Five batteries stand side by side in the rear box of a slope mower. A strap holds them down. This part fills the gap behind them, so that they cannot slide back on a climb.

- Gap: 8 mm, between the batteries' rear faces and an upright steel lip 36 mm high.
- Batteries: 77 mm wide at 77.2 mm pitch, 5.6 kg each, with plastic cases.
- The corner between floor and lip has a 2 mm inside radius.
- Three nuts, 11 mm across and 4 mm deep, stand on the lip's inner face, 20 mm above the floor.
- Load: 275 N rearward over all five, from a 30° climb with a 2 g bump.
- Batteries are lifted out over the lip, so the part must stay in place without them.
- Air in the box reaches about 46 °C.
- 300 a year.

Plastic cases should not knock against a steel lip, so the filler is rubber: one strip cut from 8 mm sheet, the width of the gap, and glued to the lip.

It is 386 mm long, five battery pitches, so a single piece backs all five. At 11 mm high it touches about 385 × 11 = 4,200 mm² of battery, and 275 N presses it with only 0.07 MPa. It will hardly give.

Between the corner's 2 mm radius and the nuts there is 12.5 mm of flat lip, and the strip fits there. It lies well below the lip's top, where the batteries pass when they are lifted out. The corners are rounded to 2 mm.

The model, in FreeCAD:

```python
"""Battery pad, drawn lying flat about its middle: x runs along the lip, y up it, and z across the gap."""

import FreeCAD as App
import Part
from FreeCAD import Vector

BATTERY_PITCH = 77.2
BATTERY_PAD_T = 8


def oblong(length, width, t, r=2):
    """A plate centred on the origin, with its upright edges rounded."""
    plate = Part.makeBox(length, width, t, Vector(-length / 2, -width / 2, -t / 2))
    upright = [e for e in plate.Edges if e.BoundBox.ZLength > t / 2]
    return plate.makeFillet(r, upright)


result = oblong(5 * BATTERY_PITCH, 11, BATTERY_PAD_T)
Part.show(result)
```
